Between the robot's two cabins we need a plate that carries the upper tub and its goods, 100 N, and holds door parts. 2,000 a year; dry. Coordinates are x, y from the body's axis, front negative; zero height is the plate's underside.

- Uprights, 20 mm square: ±161, −90 and ±161, 140.
- Supports below, M4 nuts: ±161, −64 and ±161, 114.
- Lower door's shaft bearing, 16 mm, pressed in from below: −163, −150. On top, a bearing block: M4 from above, 16 and 27 mm behind the shaft.
- Guide-link stud, 4 mm: −63, −142. Stop stud, 5 mm: −114.5, −167.7.
- Latch, M3 from above: 166, −158 and 166, −116.
- End switches below, M3: 65, −153.3 and −144.3; −93.2, −148.5 and −139.5.
- Cable grommets, 18 × 33: ±161, 25.
- Light rail in front of y = −185: screws at ±112, 17 up.

Shells leave ±188 by ±205.

Nearly everything here is a hole at a set place, so the part is a laser-cut sheet with one bend: 3 mm DC01, zinc plated with the bearing seat masked. It measures 360 × 370 mm with 48 mm corners, inside the shells.

Four notches, 21 mm wide, let it pass round the uprights on to its supports. Taken as a beam 322 mm long between them, 100 N in the middle gives 8,050 N mm. Over 370 mm of width that is 8,050 / (370 × 3² / 6) = 15 MPa, and 0.4 mm of sag.

The front edge turns up into a flange 244 mm wide and 23 mm high. It takes the light rail's two screws and stiffens the edge beside the door parts.

The bearing's seat is reamed to 15.99 mm for a press fit. The switches screw into threads in the sheet; the bearing block gets clinch nuts, because its screws come from above.

The model, in build123d:

```python
"""Shelf."""

import math
from build123d import *

SIDES = (-1, 1)
CLEAR = {3: 3.4, 4: 4.5, 5: 5.5, 6: 6.6, 8: 9}
CLINCH_HOLE = 5.4
GROMMET_HOLE = 18
SHEET = 3


def both(*points):
    """Each point on the left, then on the right."""
    return [(s * p[0], *p[1:]) for s in SIDES for p in points]


SHELF_Z = 682
PROFILE = 20
UPRIGHT_X = 161
UPRIGHT_YS = (-90, 140)
UPRIGHTS = both(*[(UPRIGHT_X, y) for y in UPRIGHT_YS])
RISER_Y = 25
RISER_SLOT = 15
RISERS = both((UPRIGHT_X, RISER_Y))
SHELF_FRONT = -185
SHELF_FLANGE = 23
RAIL_SCREW = (112, 699)
ANGLE_HOLE = 16
SHELF_SCREWS = [(x, y - math.copysign(PROFILE / 2 + ANGLE_HOLE, y)) for x, y in UPRIGHTS]
SHAFT_AT, ARM_END, LINK_SHIFT, SWING = Vector(-163, -150), Vector(10, -194), Vector(100, 8), 120
LINK_AT = SHAFT_AT + LINK_SHIFT
REACH = ARM_END - SHAFT_AT
ARM_W = 18
BEARING_SEAT = 15.99
BLOCK_SCREWS = (16, 27)
ALONG_LINK, BEHIND_LINK = REACH.normalized(), REACH.normalized().rotate(Axis.Z, 90)
SWITCH_SHIFT = ARM_W / 2 - 1  # the link's edge reaches each switch in the last millimetre of its way
SWITCHES = [LINK_AT + ALONG_LINK * 130 + BEHIND_LINK * SWITCH_SHIFT, LINK_AT + (ALONG_LINK * 35 - BEHIND_LINK * SWITCH_SHIFT).rotate(Axis.Z, -SWING)]
SWITCH_HOLES = (13, 22)
SWITCH_SCREWS = [(p.X, p.Y + y) for p in SWITCHES for y in SWITCH_HOLES]
DOOR_STOP_D = 16
DOOR_STOP = LINK_AT + (ALONG_LINK * 55 - BEHIND_LINK * (ARM_W + DOOR_STOP_D) / 2).rotate(Axis.Z, -SWING - 2)
LATCH_FEET = [(166, -158), (166, -116)]


def across(y):
    """The plane at y, drawn in (x, z); it faces the front."""
    return Plane.XZ.offset(-y)


def outline(points, radius=0.0, grow=0.0):
    """A polygon, grown all round, with rounded corners."""
    points = list(points)
    if sum(a[0] * b[1] - a[1] * b[0] for a, b in zip(points, points[1:] + points[:1])) < 0:
        points.reverse()
    corners = [Vector(p) for p in points]
    outs = [Vector(b.Y - a.Y, a.X - b.X).normalized() for a, b in zip(corners, corners[1:] + corners[:1])]
    with BuildSketch() as sketch:
        Polygon(*[p + (a + b) * (grow / (1 + a.dot(b))) for p, a, b in zip(corners, outs[-1:] + outs, outs)], align=None)
        if radius:
            fillet(sketch.vertices(), radius)
    return sketch.sketch


def oblong(w, h, radius=0.0, at=(0, 0)):
    with BuildSketch() as sketch, Locations(at):
        RectangleRounded(w, h, radius) if radius else Rectangle(w, h)
    return sketch.sketch


def discs(d, points=((0, 0),)):
    with BuildSketch() as sketch, Locations(*points):
        Circle(d / 2)
    return sketch.sketch


def pierce(plane, depth, *patterns):
    """Holes in the part being built; each pattern is (diameter, points)."""
    for d, points in patterns:
        extrude(plane * discs(d, points), depth, mode=Mode.SUBTRACT)


def folded(path, t):
    """The section of a sheet that lies to the left of the path, bent at an inner radius of one thickness."""
    path = [Vector(p) for p in path]
    ways = [(b - a).normalized() for a, b in zip(path, path[1:])]
    lefts = [Vector(-w.Y, w.X) for w in ways]
    other = [p + (a + b) * (t / (1 + a.dot(b))) for p, a, b in zip(path, lefts[:1] + lefts, lefts + lefts[-1:])]
    with BuildSketch() as sketch:
        add(outline([(p.X, p.Y) for p in path + other[::-1]]))
        for near, far, a, b in zip(path[1:], other[1:], ways, ways[1:]):
            for corner, radius in zip((near, far), (2 * t, t) if a.cross(b).Z > 0 else (t, 2 * t)):
                fillet(sketch.vertices().sort_by_distance(corner)[0], radius)
    return sketch.sketch


def cable_slots(width, points=((0, 0),)):
    with BuildSketch() as sketch, Locations(*points):
        SlotCenterToCenter(RISER_SLOT, width, rotation=90)
    return sketch.sketch


CEILING_HOLES = (4, [LINK_AT]), (5, [DOOR_STOP]), (CLEAR[3], LATCH_FEET)  # two flush studs and the latch

edge = UPRIGHT_X - PROFILE / 2 - 0.5
with BuildPart() as part:
    with BuildSketch():
        RectangleRounded(360, -2 * SHELF_FRONT, 48)
        add(oblong(254, 20, 1.5, (0, SHELF_FRONT)), mode=Mode.SUBTRACT)
        for x, y in UPRIGHTS:
            add(oblong(60, PROFILE + 1, 1.5, (math.copysign(edge + 30, x), y)), mode=Mode.SUBTRACT)
        add(cable_slots(GROMMET_HOLE, RISERS), mode=Mode.SUBTRACT)
    extrude(amount=SHEET)
    extrude(Plane.YZ * folded([(SHELF_FRONT, SHELF_FLANGE), (SHELF_FRONT, 0), (SHELF_FRONT + 15, 0)], SHEET), 122, both=True)
    pierce(Plane.XY, SHEET, (BEARING_SEAT, [SHAFT_AT]), (3, SWITCH_SCREWS), (CLINCH_HOLE, [SHAFT_AT + (0, y) for y in BLOCK_SCREWS]))
    pierce(Plane.XY, SHEET, (CLEAR[4], SHELF_SCREWS), *CEILING_HOLES)
    pierce(across(SHELF_FRONT), -SHEET, (CLEAR[4], both((RAIL_SCREW[0], RAIL_SCREW[1] - SHELF_Z))))

result = part.part
```
